- Removable rear cover of a sealed distribution board; it carries four breaker windows.
- Datum: centre of the ledge it closes; x across, y up, z outward.
- Ledge: opening 444×672 in a recess 548×780. Chassis screws in its corners, at (±187.5, ±323), reach z 4.8 with their 15 mm washers. M6 threads, for screws with 12 mm washers, at (±246, ±361); x ±52, ±156 on y ±366; x ±249 on y ±52, ±156, ±260.
- Sponge ring between: 516×750 outside, 18 wide, 5 thick, to be squeezed by a third.
- Window frames: two 312×96 at y 257, 74, needing openings 270×54; two 455×96 at y −81, −235, needing 414×54. Their 4.2 mm screws enter from behind, 39 above and below each centre, at x ±48, ±144 or ±72, ±215; heads 3.5 high.
- Breakers behind: shoulders, 90 high, reach z 2; noses, 45 high, pass through the windows.
- Immersion: 6 kPa at the middle. Inside up to 75 °C.
- 2,000 a year.

Breaker shoulders stand 2 mm proud of the ledge, so a flat sheet would hit them. The panel is therefore thermoformed from 8 mm HDPE sheet with a field of 478 × 710 mm raised by 8 mm. The field's underside clears the shoulders by 6 mm, and the window screws' heads clear them by 2.5 mm. The step also stiffens the sheet against the water: 6 kPa × 0.532 m × 0.766 m = 2.4 kN. Alone, it isn't enough. A plain HDPE sheet (800 MPa) clamped round the ledge's opening would bend by about 0.024 × 0.006 MPa × (444 mm)⁴ / (800 MPa × (7.7 mm)³) = 15 mm. Stretching and the window frames lower this, but not to 2.5 mm, so under water the window screws' heads would press on the breakers.

Four stainless steel tubes, 20 × 20 × 2 mm and 450 mm long, therefore lie across its outside: one in each gap between the window frames, and one under the lowest frame. Each takes up to 0.006 MPa × 183 mm = 1.1 N/mm of the water and bends by 5 × 1.1 N/mm × (450 mm)⁴ / (384 × 200,000 MPa × 7,870 mm⁴) = 0.4 mm. From a tube or the step to the edge of an opening, the sheet reaches 65 mm at most. Its stiffness is 800 MPa × (7.7 mm)³ / 12 = 30,400 N mm, and its edge also carries half a window's water, 0.006 MPa × 27 mm = 0.16 N/mm, so it bends by 0.16 × 65³ / (3 × 30,400) + 0.006 × 65⁴ / (8 × 30,400) = 0.9 mm. With 0.2 mm of sag between the tubes' saddles and 0.4 mm of play in them, that makes 1.9 mm, and the heads stay clear of the breakers. Without the lowest tube, 85 mm of sheet would bend by 2.4 mm there even if the step didn't tilt.

Routing from both sides then cuts the openings, the holes and a gasket groove 20 mm wide and 3.3 mm deep. The 5 mm sponge is squeezed by 34% when the plastic beside the groove lands on the ledge, so the squeeze doesn't depend on how hard the screws are tightened.

HDPE creeps under a clamped screw head. The 24 screw holes are 9.5 mm wide to take 9 mm metal sleeves as long as the formed sheet is thick, 7.7 mm, and these carry the screws' force.

The tubes' saddles are HDPE too, four to a tube, and are welded to the routed sheet along the outside of their feet. Each holds up to 1.1 N/mm × 136 mm = 150 N. The tubes are pieces of their own, pushed in from the side before the panel is fitted. HDPE grows more with heat than steel, so only one saddle of each tube has a screw, 4.2 × 19 mm, and the tube can slide in the others. The saddles stay 3 mm under the opened lids, and the tubes leave 12 mm for a finger at the lids' tabs.

The model, in FreeCAD:

```python
"""Panel."""

import FreeCAD as App
import Part
from FreeCAD import Vector
from math import cos, radians, tan

SHELL_H = 870
FOOT_H = 6
MID = FOOT_H + SHELL_H / 2
SPACER_HOLE = 9.5
PANEL, PANEL_R, PANEL_EDGE = (532, 766), 12, 3
PANEL_SHEET, PANEL_T = 8, 7.7  # before and after forming
FIELD, FIELD_UP, FIELD_R, FIELD_EDGE, FIELD_TAPER = (478, 710), 8, 18, 5, 10
SCREW_X, SCREW_Z, SCREW_PITCH, CORNER_SCREW = 249, 366, 104, (246, 361)
PANEL_GASKET = (516, 750)
PANEL_GASKET_W = 18
PANEL_GASKET_R = 22
PANEL_GROOVE_W, PANEL_GROOVE_DEEP, OPENING_R = 20, 3.3, 6
TUBE, TUBE_Y = 20, (165, -10, -158, -308)  # square steel tubes across the outside, pieces of their own
SADDLE_X, SADDLE_L, SADDLE_WALL, SADDLE_PLAY = (-204, -68, 68, 204), 30, 5, 0.4
MODULE = 18
WELL_H = 54
WINDOW_SCREW_Y = 39

SHORT = dict(ways=15, screws=(-144, -48, 48, 144))
LONG = dict(ways=23, screws=(-215, -72, 72, 215))
WINDOWS = [(SHORT, 698), (SHORT, 515), (LONG, 360), (LONG, 206)]
CLEAR = {2.9: 3.2, 4: 4.5, 5: 5.5, 6: 6.6}


def rounded_rectangle(length, width, radius, centre=Vector(0, 0, 0)):
    """A rounded rectangular wire, flat in XY about its centre."""
    x, y = length / 2 - radius, width / 2 - radius
    corners = [(x, y), (-x, y), (-x, -y), (x, -y)]
    arcs = [
        Part.makeCircle(radius, centre + Vector(cx, cy, 0), Vector(0, 0, 1), 90 * i, 90 * (i + 1))
        for i, (cx, cy) in enumerate(corners)
    ]
    edges = []
    for i, arc in enumerate(arcs):
        following = arcs[(i + 1) % 4]
        edges += [arc, Part.makeLine(arc.Vertexes[-1].Point, following.Vertexes[0].Point)]
    return Part.Wire(edges)


def band(size, radius, width):
    """A rounded rectangular band of that outer size."""
    outer = Part.Face(rounded_rectangle(*size, radius))
    inner = Part.Face(rounded_rectangle(size[0] - 2 * width, size[1] - 2 * width, radius - width))
    return outer.cut(inner)


def edges_at(part, z):
    """The edges that lie wholly in one plane across the Z axis."""
    return [e for e in part.Edges if all(abs(v.Z - z) < 1e-3 for v in e.Vertexes)]


PANEL_SCREWS = [
    *[(i * CORNER_SCREW[0], j * CORNER_SCREW[1]) for i in (-1, 1) for j in (-1, 1)],
    *[((k - 1.5) * SCREW_PITCH, j * SCREW_Z) for k in range(4) for j in (-1, 1)],
    *[(i * SCREW_X, (k - 2.5) * SCREW_PITCH) for i in (-1, 1) for k in range(6)],
]


def field_form(skin):
    """The raised field of the forming tool; with skin = PANEL_T, the outside of the sheet that lies on it."""
    inset = PANEL_SHEET * (1 - skin / PANEL_T) / cos(radians(FIELD_TAPER))
    height = FIELD_UP + skin
    top_inset = inset + height * tan(radians(FIELD_TAPER))
    base = rounded_rectangle(FIELD[0] - 2 * inset, FIELD[1] - 2 * inset, FIELD_R - inset)
    top = rounded_rectangle(
        FIELD[0] - 2 * top_inset, FIELD[1] - 2 * top_inset, FIELD_R - top_inset, Vector(0, 0, height)
    )
    form = Part.makeLoft([base, top], True, True)
    return form.makeFillet(FIELD_EDGE + skin, edges_at(form, height))


def saddle(x, y):
    """A bridge over a tube; its feet overlap the sheet by 1, so that they fuse with it."""
    top, bore = PANEL_T + FIELD_UP, TUBE + SADDLE_PLAY
    width = bore + 2 * SADDLE_WALL
    block = Part.makeBox(SADDLE_L, width, bore + SADDLE_WALL + 1, Vector(x - SADDLE_L / 2, y - width / 2, top - 1))
    return block.cut(Part.makeBox(SADDLE_L + 2, bore, bore + 2, Vector(x - SADDLE_L / 2 - 1, y - bore / 2, top - 2)))


room = PANEL_GROOVE_W - PANEL_GASKET_W
panel = Part.Face(rounded_rectangle(*PANEL, PANEL_R)).extrude(Vector(0, 0, PANEL_T))
panel = panel.makeFillet(PANEL_EDGE, edges_at(panel, PANEL_T))
panel = panel.fuse(field_form(PANEL_T)).removeSplitter()
panel = panel.cut(field_form(0))

groove = band([v + room for v in PANEL_GASKET], PANEL_GASKET_R + room / 2, PANEL_GROOVE_W)
panel = panel.cut(groove.extrude(Vector(0, 0, PANEL_GROOVE_DEEP)))

through = PANEL_T + FIELD_UP
openings = [Part.makeCylinder(SPACER_HOLE / 2, through, Vector(x, y, 0)) for x, y in PANEL_SCREWS]
for w, z in WINDOWS:
    well = rounded_rectangle(w["ways"] * MODULE, WELL_H, OPENING_R, Vector(0, z - MID, 0))
    openings.append(Part.Face(well).extrude(Vector(0, 0, through)))
    for x in w["screws"]:
        for j in (-1, 1):
            openings.append(Part.makeCylinder(CLEAR[4] / 2, through, Vector(x, z - MID + j * WINDOW_SCREW_Y, 0)))
panel = panel.cut(Part.makeCompound(openings))

# Saddles for the tubes; a screw through one of each four keeps the tube from sliding out
for y in TUBE_Y:
    for x in SADDLE_X:
        panel = panel.fuse(saddle(x, y))
    panel = panel.cut(Part.makeCylinder(CLEAR[4] / 2, TUBE, Vector(SADDLE_X[2], y, through + TUBE)))

result = panel.removeSplitter()
Part.show(result)
```
